Each driven wheel of an indoor service robot moves up and down on an upright ball rail, and this part holds the rail under a flat steel deck; 1,000 are needed a year, one for each side. From a datum on the deck's underside, x to the robot's left and y aft, the deck has 6.6 mm holes at (0, ±8), through which M6 screws reach 14 mm down, and 4.2 mm holes at (8, 13) and (-8, -13); the rail is 15 mm wide and 88 long, centred 44.5 mm below the deck at y = 0, with M4 threads in its back 20 mm above and below its centre, and that back stands 12.7 mm outboard of the datum. Wheel loads and braking bring moments of up to about 14 N m fore and aft and 8 N m sideways, and the wheel must point straight ahead within 1°.

The part is a plain block between two flat faces, so I saw it from 6061-T6 and then only drill, tap and ream it. It measures 25.4 x 36 x 88.9 mm, which backs the whole rail.

Two M6 threads, 16 mm deep, take the deck's screws. Against 14 N m fore and aft the 36 mm foot tips about its edge, 18 mm from the middle, so the screws together see about 14 / 0.018 = 780 N, little for two M6. Their drilled ends stop at 19 mm, about 3 mm above the upper cross hole.

Two 4 mm dowels, pressed 8 mm deep, set the heading. They stand 30.5 mm apart, so 0.1 mm of play all round in the deck's holes allows 0.1 / 15.3, or 0.4°.

The rail's screws pass through 4.5 mm cross holes from the far side. These holes run right through, so the rail can sit on either face and one piece serves both sides.

The model, in CadQuery:

```python
"""Rail block. Hangs under the deck."""

import cadquery as cq

CLEAR = {3: 3.4, 4: 4.5, 5: 5.5, 6: 6.6, 8: 9}  # ISO 273 medium clearance holes
DECK_Z = 158
PRESS = 0.02  # interference of the dowels
RAIL_Z = 113.5
RAIL_SCREWS = (-20, 20)
BLOCK, BLOCK_SCREWS, BLOCK_THREAD = (25.4, 36, 88.9), (-8, 8), 16
BLOCK_DOWELS = [(8, 13), (-8, -13)]  # they enter the deck and set the wheel straight ahead
DOWEL_D = 4
DOWEL_DEPTH = 8


def blind(body, spots, d, depth, pitch):
    """Blind tapped holes in the body's workplane, drilled on past the thread."""
    body = body.pushPoints(spots).hole(d, depth)
    return body.pushPoints(spots).hole(d - pitch, depth + 3 * pitch)


part = (
    cq.Workplane("XY")
    .rect(BLOCK[0], BLOCK[1])
    .extrude(-BLOCK[2])
    .faces(">X")
    .workplane(origin=(0, 0, 0))
    .pushPoints([(0, RAIL_Z + z - DECK_Z) for z in RAIL_SCREWS])
    .hole(CLEAR[4])
    .faces(">Z")
    .workplane(origin=(0, 0, 0))
)
part = blind(part, [(0, y) for y in BLOCK_SCREWS], 6, BLOCK_THREAD, 1)
part = part.pushPoints(BLOCK_DOWELS).hole(DOWEL_D - PRESS, DOWEL_DEPTH)

result = part
```
